Water leaves a pool robot upward, through a round duct in its deck, at about 17 m³/h. An impeller turns some 50 mm below the duct's top, and a test finger 12 mm across must not get in. The opened lid also comes to rest on this part.

From the duct's top face as zero height: the duct is 71 mm in bore and 76 mm outside, and has a central boss with a pilot hole for a 3.5 mm screw. Round it, at the same height, lies the deck's rim, from 77 to 83 mm across, which may carry a moulding gate's mark up to 0.5 mm high. The part stands in full sun and chlorinated water. Yearly need: 20,000.

Rings and spokes stop a finger with less plastic in the stream than a plate with holes. Three rings and twelve spokes of 1.5 mm leave slots no wider than 10.3 mm, measured between the hub and the inner ring, and keep about 70% of the duct's bore open.

It is one ASA moulding, chosen for the sun, and all its openings draw straight out of a two-part mould. The top is domed to 8 mm at the middle and 3 mm at the edge, so the spokes are deepest near the screw.

The one screw sits in an 8 mm well in the hub and pulls the spokes down onto the duct. The outer ring, 82 mm across, covers the joint between duct and deck, but its underside is raised by 0.6 mm. It passes over the gate mark, and the grille can't rock on it.

The part in CadQuery (millimetres):

```python
"""Grille. Z is up, and the duct's top face, the brief's zero height, lies at z = OUTLET_Z."""

from math import radians, tan
import cadquery as cq

DRAFT = 1
FINE_DRAFT = 0.6
VESTIGE = 0.6  # room over what a gate leaves
CLEAR_D = 3.9
OUTLET_D, OUTLET_Z, GRILLE_TOP = 83, 290, 298
GRILLE_SEAT = OUTLET_Z + 3


def lean(height, draft=DRAFT):
    return abs(height) * tan(radians(draft))


def turned(*points):
    """Half section (radius, z), revolved about Z."""
    return cq.Workplane("XZ").polyline(points).close().revolve(360, (0, 0, 0), (0, 1, 0))


def boss(d, root, tip, draft=DRAFT):
    """Round boss, d across at its tip and wider at its root."""
    return turned((0, root), (d / 2 + lean(tip - root, draft), root), (d / 2, tip), (0, tip))


def rib(start, end, root, tip, thick=1.4):
    """Drafted rib along X from start to end, of that thickness at its tip."""
    extra = lean(tip - root, FINE_DRAFT)
    length = end - start
    return (
        cq.Workplane("XY", origin=((start + end) / 2, 0, root))
        .rect(length + 2 * extra, thick + 2 * extra)
        .workplane(offset=tip - root)
        .rect(length, thick)
        .loft(ruled=True)
    )


low, r = OUTLET_Z, OUTLET_D / 2 - 0.5

grille = boss(13, low, GRILLE_TOP)
for ring, thick in ((r - 1.5, 3), (28, 1.8), (17.5, 1.8)):
    grille = grille.union(
        turned((ring - thick / 2, low), (ring + thick / 2, low), (ring + thick / 2 - 0.2, GRILLE_TOP),
               (ring - thick / 2 + 0.2, GRILLE_TOP))
    )

spoke = rib(5.5, r - 1.5, low, GRILLE_TOP, 1.5)
for i in range(12):
    grille = grille.union(spoke.rotate((0, 0, 0), (0, 0, 1), 15 + 30 * i))

# the dome
dome = (
    cq.Workplane("XZ")
    .moveTo(r + 1, low + 3)
    .threePointArc((r - 14, GRILLE_TOP - 1.6), (6, GRILLE_TOP - 0.1))
    .lineTo(0, GRILLE_TOP - 0.1)
    .lineTo(0, GRILLE_TOP + 1)
    .lineTo(r + 1, GRILLE_TOP + 1)
    .close()
    .revolve(360, (0, 0, 0), (0, 1, 0))
)
grille = grille.cut(dome)

grille = grille.cut(boss(8, GRILLE_TOP, GRILLE_SEAT))
grille = grille.cut(cq.Workplane("XY", origin=(0, 0, low)).circle(CLEAR_D / 2).extrude(GRILLE_TOP - low))

# its spokes stand on the duct, and its outer ring clears the gate mark on the deck's rim
grille = grille.cut(
    turned((r - 3.5, low), (r + 1, low), (r + 1, low + VESTIGE), (r - 3.2, low + VESTIGE))
)

result = grille
```
